- Encloses the position switches and wiring on the side of a gate valve's air cylinder. We need 400 a year from a machine shop without moulding tools.
- Datum: the middle line of the cylinder's flat side, 49 mm wide, where it meets the valve's flange. An air manifold starts 90 mm along; the flange is 50 mm high.
- Inside, on the cylinder: switches, bracket and a lever window, from 16 to 76 mm along and up to 17 mm off the middle line. Solder tabs stand 15.2 mm out.
- Opposite: a flat 6 mm cover. Its socket's solder cups reach 7 mm inward, and a tie mount reaches 19.3 mm off the middle line.
- A 120 mm loop of wire, 4 mm thick, lets the cover lie beside the box, and must fold away inside.
- The switches are set and wired before the box goes on.
- The cylinder's bore is 34 mm, its axis 23 mm under the face. Threads must miss it.
- Air leaking through the window must escape.
- One long side takes a 55 × 42 mm label.
- Room air up to 50 °C, never in the vacuum.

Since the switches are wired first, the box is a frame open at both ends that drops over them. The cylinder forms its floor and the cover its lid. Neither end face has a seal groove, but clamped metal to metal they are no sure way out for leaked air. A notch 3 mm wide and 1 mm deep therefore runs through the foot of the end wall that faces the manifold, and lets the air out into the gap between them.

I mill it from 6061-T6, which needs no mould, and anodise it, since it stays in air. Outside it is 83 × 49 mm, which leaves 7 mm to the manifold. The 3 mm walls leave a room 77 × 43 mm, and the tie mount clears the side by 2.2 mm.

The height is 47 mm. Between tabs and solder cups that leaves 47 − 15.2 − 7 = 24.8 mm for the folded loop, and the side has space for the label.

Four 4.5 mm holes run the full height, so long M4 screws clamp cover and box to the cylinder together. They stand 19.5 mm off the middle line, where an M4 thread passes beside the 17 mm bore radius. The room's corners are cut off at 45° to keep 2 mm of metal round these holes, and their 9 mm radii admit a stout cutter for the deep walls.

The model, in build123d:

```python
"""Switch box. The origin is the middle of its foot, 41.5 mm along from the datum; x runs across the cylinder's side, y along it away from the flange, z out to the cover."""

from build123d import *

CYL_H = 49
BOX_L = 83
BOX_W = 47
BOX_WALL = 3
BOX_R = 3
BOX_SCREW_IN = 5
BOX_SCREWS = [(s * (CYL_H / 2 - BOX_SCREW_IN), t * (BOX_L / 2 - BOX_SCREW_IN)) for s in (1, -1) for t in (1, -1)]
ROOM_CORNER, ROOM_R = 10, 9  # leaves metal round the cover screws
BOX_VENT = 3, 1  # width and depth of the notch that lets leaked air out
CLEAR = {2: 2.4, 3: 3.4, 4: 4.5, 5: 5.5}


def box_blank(height):
    with BuildPart() as blank:
        with BuildSketch():
            RectangleRounded(CYL_H, BOX_L, BOX_R)
            with Locations(*BOX_SCREWS):
                Circle(CLEAR[4] / 2, mode=Mode.SUBTRACT)
        extrude(amount=height)
    return blank.part


with BuildPart() as box:
    add(box_blank(BOX_W))
    with BuildSketch() as room:
        Rectangle(CYL_H - 2 * BOX_WALL, BOX_L - 2 * BOX_WALL)
        chamfer(room.vertices(), ROOM_CORNER)
        fillet(room.vertices(), ROOM_R)
    extrude(amount=BOX_W, mode=Mode.SUBTRACT)
    with Locations((0, BOX_L / 2)):  # through the foot of the wall that faces the manifold
        Box(BOX_VENT[0], 3 * BOX_WALL, 2 * BOX_VENT[1], mode=Mode.SUBTRACT)

result = box.part
```
